This front housing centres an 80 mm servomotor in a machine's 70 mm bore, 3 mm deep; distances run back from the mounting face, angles are seen from behind, and we need 50,000 a year. Four M6 screws with 10 mm heads and 12 mm washers come from behind on a 90 mm circle at 45°, and inside sit a 30x5 mm seal from -3 mm, a sliding 42x12 mm bearing from 4.5 mm (571 N) on a 1.5 mm wave washer, with a 1.5 mm O-ring against creep, and a 75.09 mm stator from 19.5 to 54.5 mm, potted in, reacting 8.36 Nm. A rear housing joins at 74 mm by a 75 mm spigot, four M3 screws on 83.5 mm from 60° and a 2.5 mm dowel at 210°; a sealed 28.4x19.8 mm socket sits 41.6 mm above the axis, 63 mm back and 8.2 mm left, with M2 screws at 22.6x14.1 mm, a 0.85 mm thick skirt that reaches 0.9 mm down round its pad, a 22.4x13.2 mm window and an M3 earth screw.

Pilot, seal, bearing and stator must share one axis, so I keep them in one piece: A380, die-cast, with the seats turned afterwards. The mounting screws shape the outside. Their heads reach in to 40 mm from the axis, so the diagonal flats lie at 39.6 mm; the washers reach 39 mm, so a neck behind the flange drops to 38.9 mm. Behind the neck, 2.1 mm of wall is left between the flats and the 75 mm stator bore, which grips the stator by 0.09 mm.

The bearing's seat is 42.02 mm, so that it can slide, and a 44.4 mm groove squeezes the O-ring by 20 %. Four ribs on the floor key the potting resin against the stator's torque. The socket's pad has a rebate for a gasket round the window. Its screw holes lie outside that and end blind, 3.3 mm deep, so water can't follow the threads. The earth screw stands on a bare ledge inside the window. Its 8 mm hole breaks into the bore about 5 mm down, 62 mm back, where the potting resin reaches to 65 mm and would fill the thread. So I have the hole shut for potting with an M3 PTFE plug screw, 5 mm long and driven flush with the ledge, which comes out after the cure. It goes in only once the stator is seated, as its tip stands up to 0.4 mm into the bore. The earth screw reaches 4.4 mm down, so it finds clean thread all the way.

The model, in FreeCAD:

```python
"""Main housing."""

import math
import FreeCAD as App
import Part
from FreeCAD import Vector

FRAME, FLANGE_T, FLANGE_CUT = 80, 8, 8
BOLT_CIRCLE, BOLT_D, BOLT_DRAFT, BOLT_SINK_D = 90, 7, 1.5, 7.8
PILOT_D, PILOT_H = 70, 3
MAIN_L = 74
LOBE, LOBE_R, LOBE_DRAFT, DIAGONAL = 24.6, 3.4, 4, 39.6  # the knurled head of an M6 bolt passes along the corners
NECK_LOBE, NECK_R, NECK_DIAGONAL, NECK_L, NECK_RAMP = 23.8, 3, 38.9, 9, 0.8  # room for ISO 7089 washers under the bolts
SCREW_CIRCLE = 83.5
HOUSING_SCREW_ANGLE = 60
HOUSING_THREAD_L = 10.5
DOWEL_D = 2.5
DOWEL_L = 8
DOWEL_ANGLE = 210
STOCK, FLANGE_STOCK = 0.5, 0.3  # machining stock on the castings; less on the mounting face, their thickest place
FRONT_BEARING = (20, 42, 12)
FRONT_SEAT_D = 42.02
SEAL_D, SEAL_W, SEAL_LIP_D = 30, 5, 27
CREEP_GROOVE_D = 44.4
CREEP_GROOVE_W = 2
CREEP_Z = 10.5
FLOOR_Z, WASHER_Z, BOSS_D, BOSS_Z, RIBS, RIB_T, RIB_H = 2, 3, 47.8, 15, 4, 2.5, 7  # the ribs run to the middles of the four sides, clear of the flange's heavy corners
STATOR_D = 75
STATOR_Z = 19.5
CAP_R = 35.9
RELIEF = 0.3
POWER_X = -8.2
POWER_Z = 63
PAD_STEP = 0.5
PAD_BLEND = 0.45
POWER_FLANGE = (28.4, 19.8, 1.9)
POWER_SCREWS = (22.6, 14.1)
PAD_TOP = 41.6
PAD_THREAD_L = 2.7
PAD_DRILL_L = 3.3
WINDOW = (22.4, 13.2)
WINDOW_STOCK = 0.2
REBATE_W = 1.4
SKIRT_T = 0.85
SKIRT_PLAY = 0.2
EARTH_SCREW, EARTH_HOLE_L, LEDGE_DEPTH, LEDGE_CORNER, LEDGE_END = (-8.1, 0.9), 8, 2.5, (-5.9, -2.3), -9.2
GASKET_GROOVE = (1.6, 0.95)


def polar(r, angle):
    return r * math.cos(math.radians(angle)), r * math.sin(math.radians(angle))


def circle_of(count, diameter, first):
    return [polar(diameter / 2, first + 360 / count * k) for k in range(count)]


def corners_of(pitch):
    return [(i * pitch[0] / 2, j * pitch[1] / 2) for i, j in ((1, 1), (-1, 1), (-1, -1), (1, -1))]


def slope(depth, degrees):
    return depth * math.tan(math.radians(degrees))


def offset(plane, distance):
    return plane * App.Placement(Vector(0, 0, distance), App.Rotation())


BOLTS = circle_of(4, BOLT_CIRCLE, 45)
HOUSING_SCREWS = circle_of(4, SCREW_CIRCLE, HOUSING_SCREW_ANGLE)
DOWEL = polar(SCREW_CIRCLE / 2, DOWEL_ANGLE)
ORIGIN, Z_AXIS = Vector(0, 0, 0), Vector(0, 0, 1)
XY = App.Placement()
XZ = App.Placement(ORIGIN, App.Rotation(Vector(1, 0, 0), 90))
PAD = App.Placement(Vector(POWER_X, PAD_TOP, POWER_Z), App.Rotation(Vector(1, 0, 0), -90))


def outline(points, plane=XY):
    """A polygon; a third number rounds that corner."""
    corners = [Vector(p[0], p[1], 0) for p in points]
    ends = []
    for k, (corner, point) in enumerate(zip(corners, points)):
        if len(point) == 3:
            back = (corners[k - 1] - corner).normalize()
            on = (corners[(k + 1) % len(corners)] - corner).normalize()
            half = back.getAngle(on) / 2
            run = point[2] / math.tan(half)
            middle = (back + on).normalize() * (point[2] / math.sin(half) - point[2])
            arc = [corner + back * run, corner + middle, corner + on * run]
        else:
            arc = [corner]
        ends.append([plane.multVec(p) for p in arc])
    edges = []
    for k, arc in enumerate(ends):
        edges.append(Part.LineSegment(ends[k - 1][-1], arc[0]).toShape())
        if len(arc) == 3:
            edges.append(Part.Arc(*arc).toShape())
    return Part.Face(Part.Wire(edges))


def revolved(points):
    """A (radius, z) outline, revolved about Z."""
    return outline(points, XZ).revolve(ORIGIN, Z_AXIS, 360)


def drafted(start, end):
    """The solid between two outlines."""
    return Part.makeLoft([start.OuterWire, end.OuterWire], True, True)


def rounded(size, radius, plane=XY, grow=0):
    return outline([(x, y, radius + grow) for x, y in corners_of((size[0] + 2 * grow, size[1] + 2 * grow))], plane)


def window_outline(grow=0, plane=XY):
    """The round-ended window under the power socket."""
    x, r = (WINDOW[0] - WINDOW[1]) / 2, WINDOW[1] / 2 + grow
    a, b, c, d, e, f = [plane.multVec(Vector(*p, 0)) for p in
                        ((-x, -r), (x, -r), (x + r, 0), (x, r), (-x, r), (-x - r, 0))]
    edges = [Part.LineSegment(a, b), Part.Arc(b, c, d), Part.LineSegment(d, e), Part.Arc(e, f, a)]
    return Part.Face(Part.Wire([edge.toShape() for edge in edges]))


def four_times(points):
    turn = lambda p, k: p if k == 0 else turn((-p[1], p[0], *p[2:]), k - 1)
    return [turn(p, k) for k in range(4) for p in points]


def corner_points(lobe, edge_r, diagonal):
    """One hollowed corner of the body: ledge, diagonal flat, ledge."""
    half, rise, reach = FRAME / 2, slope(1, LOBE_DRAFT), diagonal * math.sqrt(2)
    root = (reach - lobe - half * rise) / (1 - rise)
    return [(half, lobe, edge_r), (root, reach - root, 4), (reach - root, root, 4), (lobe, half, edge_r)]


def body_outline(z, lobe=LOBE, edge_r=LOBE_R, diagonal=DIAGONAL):
    return outline(four_times(corner_points(lobe, edge_r, diagonal)), offset(XY, z))


def blind_hole(d, depth, plane, at, core, core_depth, point=118):
    """A hole into the face on that plane: a thread and the drilled hole under it."""
    hole = revolved([(0, 1), (d / 2, 1), (d / 2, -depth), (core / 2, -depth), (core / 2, -core_depth),
                     (0, -core_depth - slope(core / 2, 90 - point / 2))])
    return hole.transformed((plane * App.Placement(Vector(*at, 0), App.Rotation())).toMatrix())


MAIN_BORE = [(STATOR_D / 2 + 0.4, MAIN_L), (STATOR_D / 2, MAIN_L - 0.8), (STATOR_D / 2, STATOR_Z + 2), (STATOR_D / 2 + RELIEF, STATOR_Z + 1),
             (STATOR_D / 2 + RELIEF, STATOR_Z, 0.4), (CAP_R, STATOR_Z)]
FRONT_SEAT = [(FRONT_SEAT_D / 2 + 0.5, BOSS_Z), (FRONT_SEAT_D / 2, BOSS_Z - 0.5), (FRONT_SEAT_D / 2, WASHER_Z, 0.4), (SEAL_LIP_D / 2, WASHER_Z)]
SEAL_SEAT = [(SEAL_D / 2 + 0.3, -PILOT_H), (SEAL_D / 2, 0.5 - PILOT_H), (SEAL_D / 2, SEAL_W - PILOT_H, 0.4), (SEAL_LIP_D / 2, SEAL_W - PILOT_H)]
PILOT = [(PILOT_D / 2 - 0.6, -PILOT_H), (PILOT_D / 2 - 0.01, 0.6 - PILOT_H), (PILOT_D / 2 - 0.01, 0, 0.4)]


def main_room():
    """What the core leaves free in the main housing."""
    top, mouth, seat = MAIN_L + STOCK, STATOR_D / 2 - 0.3, FRONT_BEARING[1] / 2 - 0.3
    room = revolved([(0, top), (mouth, top), (mouth - slope(top - FLOOR_Z, 0.85), FLOOR_Z, 1.5),
                     (BOSS_D / 2 + slope(BOSS_Z - FLOOR_Z, 2), FLOOR_Z, 1.5), (BOSS_D / 2, BOSS_Z, 0.8), (seat, BOSS_Z),
                     (seat - slope(BOSS_Z - WASHER_Z, 2), WASHER_Z + STOCK, 1), (0, WASHER_Z + STOCK)])
    start, foot, crest = BOSS_D / 2 - 1.5, RIB_T / 2 + slope(RIB_H + 1, 2.5), RIB_T / 2
    section = [Vector(start, y, z) for y, z in ((-foot, FLOOR_Z - 1), (foot, FLOOR_Z - 1), (crest, FLOOR_Z + RIB_H), (-crest, FLOOR_Z + RIB_H))]
    rib = Part.Face(Part.makePolygon(section + section[:1])).extrude(Vector((STATOR_D - BOSS_D) / 2 + 3, 0, 0))
    room = room.cut([rib.rotated(ORIGIN, Z_AXIS, 360 / RIBS * k) for k in range(RIBS)]).removeSplitter()

    def on_rib(edge):
        c = edge.CenterOfMass
        return min(abs(c.x), abs(c.y)) < RIB_T and math.hypot(c.x, c.y) > BOSS_D / 2 and c.z < FLOOR_Z + RIB_H + 0.01

    return room.makeFillet(0.8, [e for e in room.Edges if not e.Degenerated and on_rib(e)])


def window_room():
    """What the top slide leaves free: the window, less the earth screw's ledge."""
    (side, back), far, depth = LEDGE_CORNER, WINDOW[0], 12
    draft = slope(depth, 2)

    def ledge(grow, plane):
        return outline([(side + grow, far), (-far, far), (-far, -far), (LEDGE_END + grow, -far),
                        (LEDGE_END + grow, back - grow, 1.2 - grow), (side + grow, back - grow, 0.8 + grow)], plane)

    window = drafted(window_outline(-WINDOW_STOCK, offset(PAD, STOCK)),
                     window_outline(-WINDOW_STOCK - draft, offset(PAD, STOCK - depth)))
    return window.cut(drafted(ledge(0, offset(PAD, STOCK - LEDGE_DEPTH)),
                              ledge(draft, offset(PAD, STOCK - LEDGE_DEPTH - depth))))


def bolt_holes():
    """Cored from the front, with a chamfer."""
    r, rise = BOLT_D / 2, slope(FLANGE_T / 2, BOLT_DRAFT)
    hole = revolved([(0, -FLANGE_STOCK), (BOLT_SINK_D / 2 + FLANGE_STOCK, -FLANGE_STOCK), (r + rise, BOLT_SINK_D / 2 - r - rise), (r - rise, FLANGE_T), (0, FLANGE_T)])
    return [hole.translated(Vector(*at, 0)) for at in BOLTS]


def main_casting():
    half, neck_end = FRAME / 2, FLANGE_T + NECK_L
    flange = outline(four_times([(half, half - FLANGE_CUT, 3), (half - FLANGE_CUT, half, 3)]), offset(XY, -FLANGE_STOCK)).extrude(Vector(0, 0, FLANGE_T + FLANGE_STOCK))
    neck = body_outline(FLANGE_T, NECK_LOBE, NECK_R, NECK_DIAGONAL).extrude(Vector(0, 0, NECK_L))
    ramp = drafted(body_outline(neck_end, NECK_LOBE, NECK_R, NECK_DIAGONAL), body_outline(neck_end + NECK_RAMP))
    body = body_outline(neck_end + NECK_RAMP).extrude(Vector(0, 0, MAIN_L + STOCK - neck_end - NECK_RAMP))
    pilot = revolved([(0, 0), (PILOT_D / 2 + 0.6, 0), (PILOT_D / 2 + 0.4, -PILOT_H), (0, -PILOT_H)])
    casting = flange
    for part in (neck, ramp, body, pilot):
        casting = casting.fuse(part).removeSplitter()

    pad = drafted(rounded(POWER_FLANGE, 2.5, offset(PAD, half - 1 - PAD_TOP), 0.15),
                  rounded(POWER_FLANGE, 2.5, offset(PAD, half + PAD_STEP - PAD_TOP), 0.15 - slope(PAD_STEP + 1, 3)))
    casting = casting.fuse(pad).removeSplitter()

    def round_pad(edge):
        c = edge.CenterOfMass
        return (half - 1 < c.y < half + 0.01 and abs(c.x - POWER_X) < POWER_FLANGE[0] / 2 + 0.15
                and abs(c.z - POWER_Z) < POWER_FLANGE[1] / 2 + 0.15)

    casting = casting.makeFillet(PAD_BLEND, [e for e in casting.Edges if round_pad(e)])
    grow, height = -SKIRT_T - SKIRT_PLAY, PAD_TOP + STOCK - half - PAD_STEP
    casting = casting.fuse(drafted(rounded(POWER_FLANGE, 2.5, offset(PAD, half + PAD_STEP - PAD_TOP), grow),
                                   rounded(POWER_FLANGE, 2.5, offset(PAD, STOCK), grow - slope(height, 3)))).removeSplitter()
    seal_floor = SEAL_W - PILOT_H - STOCK
    seal_room = revolved([(0, -PILOT_H), (SEAL_D / 2 - 0.4, -PILOT_H), (SEAL_D / 2 - 0.8, seal_floor, 0.8), (0, seal_floor)])
    for room in [main_room(), seal_room, window_room(), *bolt_holes()]:
        casting = casting.cut(room)
    return casting.removeSplitter()


def make_main_housing():
    housing = main_casting()
    cuts = [
        Part.makeBox(2 * FRAME, 2 * FRAME, FRAME, Vector(-FRAME, -FRAME, MAIN_L)),
        revolved([(PILOT[0][0], -PILOT_H - 1), *PILOT, (FRAME, 0), (FRAME, -PILOT_H - 1)]),
        revolved([(0, MAIN_L), *MAIN_BORE, (FRONT_SEAT[0][0], STATOR_Z), *FRONT_SEAT, *SEAL_SEAT[::-1], (0, -PILOT_H)]),
        # an O-ring keeps the floating bearing from creeping
        Part.makeCylinder(CREEP_GROOVE_D / 2, CREEP_GROOVE_W, Vector(0, 0, CREEP_Z - CREEP_GROOVE_W / 2)),
        rounded(POWER_FLANGE, 2.5, PAD, 1).extrude(Vector(0, 1, 0)),
        window_outline(REBATE_W, PAD).extrude(Vector(0, -GASKET_GROOVE[1], 0)),
        window_outline(0, PAD).extrude(Vector(0, -LEDGE_DEPTH, 0)),
        # opens into the bore: a PTFE screw plugs it while the stator is potted
        Part.makeCylinder(1.5, EARTH_HOLE_L, PAD.multVec(Vector(*EARTH_SCREW, -LEDGE_DEPTH)), Vector(0, -1, 0)),
    ]
    joint = offset(XY, MAIN_L)
    cuts += [blind_hole(3, HOUSING_THREAD_L, joint, at, 2.5, HOUSING_THREAD_L + 2) for at in HOUSING_SCREWS]
    cuts.append(blind_hole(DOWEL_D, DOWEL_L / 2, joint, DOWEL, DOWEL_D - 0.2, DOWEL_L / 2 + 1))
    cuts += [blind_hole(2, PAD_THREAD_L, PAD, at, 1.6, PAD_DRILL_L, 180) for at in corners_of(POWER_SCREWS)]
    for tool in cuts:
        housing = housing.cut(tool)
    return housing.removeSplitter()


result = make_main_housing()
Part.show(result)
```
